Identification and rating text has to stay readable on the outside of a small laboratory instrument. Three are used on each one, so 4,500 a year.

- Surface: flat side walls of finely textured ABS, with at least 45 x 25 mm free at each place.
- Text: two lines, letters at least 2.5 mm high, up to 16 characters a line.
- Wiped often with a damp cloth and mild detergent; hands grip the walls when the instrument is moved, so edges must not lift.
- Room air, 5 to 40 °C.
- Text changes between batches.

Text that changes between batches should not be moulded into the wall, so it goes on a self-adhesive film. White polyester stands up to damp wiping better than paper.

Two lines of 2.5 mm letters with 1.5 mm between them take 6.5 mm. A height of 10.5 mm leaves 2 mm above and below. Sixteen characters at about 2 mm each take 32 mm, so a length of 38 mm leaves 3 mm at each end.

The film is 0.1 mm thick, which gives a cloth or finger little edge to catch. Corners have a 2 mm radius, because square corners are the first to peel. The shape is a plain die-cut blank, the same for all three places, so one die serves every text.

CAD program (FreeCAD, mm):

```python
"""Label."""

import FreeCAD as App
import Part
from FreeCAD import Vector

LABEL_L, LABEL_H, LABEL_R, LABEL_T = 38, 10.5, 2, 0.1

label = Part.makeBox(LABEL_L, LABEL_H, LABEL_T, Vector(-LABEL_L / 2, -LABEL_H / 2, 0))
corners = [
    e for e in label.Edges
    if e.BoundBox.ZLength > LABEL_T / 2 and e.BoundBox.XLength < 1 and e.BoundBox.YLength < 1
]
label = label.makeFillet(LABEL_R, corners)

result = label
Part.show(result)
```
